A servo motor's speed and position pick-ups sit behind its rear shield, and need a removable cover against coolant mist, chips and knocks (IP64). Datum: the housing's rear end face and the motor axis.

- Sealing face: the rim of the housing's end face, 190 mm square with 32 mm corner radii. It is 3.8 mm wide, as the rear shield's flange stands inside it, 182.4 mm square with 28.2 mm corner radii and 5 mm thick; a sponge gasket on the rim, 2 mm thick, works at 1.3 mm.
- Fixing: four bosses on a 142 mm circle at 45°, tops 14 mm behind the datum, tapped M5, 13 mm deep. Screws are M5 x 16 with 9 mm bonded seals, 1 mm thick.
- Clear inside: pick-ups within 60 mm radius, up to 27 mm behind the datum; four tie-rod heads on a 215 mm circle at 45°, 13 mm across and ending at 16 mm, on 18 mm washers that end at 8 mm.
- Room: at most 45 mm behind the datum.
- Service: off and on with one hex key, from the rear.
- Quantity: 3,000 a year.

Die casting in A380 makes the shell, its posts and its screw holes in one shot, which pays at 3,000 a year. Walls are 3.4 mm with 3° of draft, and the outer edge is rounded to 10 mm. The cover is 33.7 mm deep and ends 35 mm behind the datum; its inner crown lies at 31.6 mm, clear of the pick-ups.

The gasket must not be crushed by the screws. Four posts therefore stand on the shield's bosses, with their ends 12.7 mm above the rim: 14 mm less the 1.3 mm gasket. Rim and posts are milled in one set-up, so the cover's share in the squeeze is a single machined step.

Each screw sits in a 10 mm well, which takes the 9 mm seal and keeps the head below the surface. The seat is 4 mm thick, so an M5 x 16 screw enters its boss by 11 mm.

The model, in build123d:

```python
"""Rear cover.

z = 0 is its rim, 1.3 mm behind the housing's rear end face, and z points to the rear.
HOUSING_END_Y, COVER_Y and LENGTH are distances behind the motor's front flange face.
"""

from math import cos, radians, sin
from build123d import *

SIDE = 190
CORNER_R = 32
HOUSING_END_Y = 305
LENGTH = 340
CORNERS = (45, 135, 225, 315)
GASKET_GAP = 1.3
CLEAR = {3: 3.4, 4: 4.5, 5: 5.5, 6: 6.6, 8: 9}  # ISO 273, medium
REAR_BOSS_Z = 14
COVER_SCREW_R = 71
COVER_Y = HOUSING_END_Y + GASKET_GAP
COVER_H, COVER_WALL, COVER_EDGE_R, COVER_DRAFT = LENGTH - COVER_Y, 3.4, 10, 3
COVER_WELL_D, COVER_SEAT_T = 10, 4


def polar(radius, angle):
    return radius * cos(radians(angle)), radius * sin(radians(angle))


def around(radius, angles, z=0):
    return [Location((*polar(radius, a), z), a) for a in angles]


def section(points, plane=Plane.XZ):
    """A closed outline; a third number rounds that corner. On the default plane the points are (radius, z)."""
    with BuildSketch(plane) as sketch:
        Polygon(*[p[:2] for p in points], align=None)
        for x, y, *radius in points:
            if radius:
                fillet(sketch.vertices().sort_by_distance((x, y, 0))[0], radius[0])
    return sketch.sketch


def rounded_square(width, length, radius, z=0):
    with BuildSketch(Plane.XY.offset(z)) as sketch:
        RectangleRounded(width, length, radius)
    return sketch.sketch


def turned(half_section):
    with BuildPart() as part:
        revolve(half_section, Axis.Z)
    return part.part


COVER_POST_Z = REAR_BOSS_Z - GASKET_GAP
stock = 0

inner, seat = SIDE - 2 * COVER_WALL, COVER_POST_Z + COVER_SEAT_T
with BuildPart() as cover:
    extrude(rounded_square(SIDE, SIDE, CORNER_R), COVER_H, taper=COVER_DRAFT)
    fillet(cover.edges().group_by(Axis.Z)[-1], COVER_EDGE_R)
    with BuildPart(mode=Mode.SUBTRACT) as room:
        extrude(rounded_square(inner, inner, CORNER_R - COVER_WALL), COVER_H - COVER_WALL, taper=COVER_DRAFT)
        fillet(room.edges().group_by(Axis.Z)[-1], COVER_EDGE_R - COVER_WALL)
    if stock:
        extrude(cover.faces().sort_by(Axis.Z)[0], stock)
    # Four wells for the screws, standing on the rear shield's bosses
    post, well, hole, under = COVER_WELL_D / 2 + 2.5, COVER_WELL_D / 2, CLEAR[5] / 2, COVER_H - COVER_WALL
    with Locations(around(COVER_SCREW_R, CORNERS)):
        add(turned(section([(0, COVER_POST_Z - stock), (post, COVER_POST_Z - stock), (post + 0.7, under - 1, 2), (post + 2.7, under + 1), (0, under + 1)])))
        add(turned(section([(0, COVER_POST_Z - stock), (hole, COVER_POST_Z - stock), (hole + 0.25, seat), (well, seat, 0.5), (well + 0.7, COVER_H), (0, COVER_H)])), mode=Mode.SUBTRACT)

result = cover.part
```
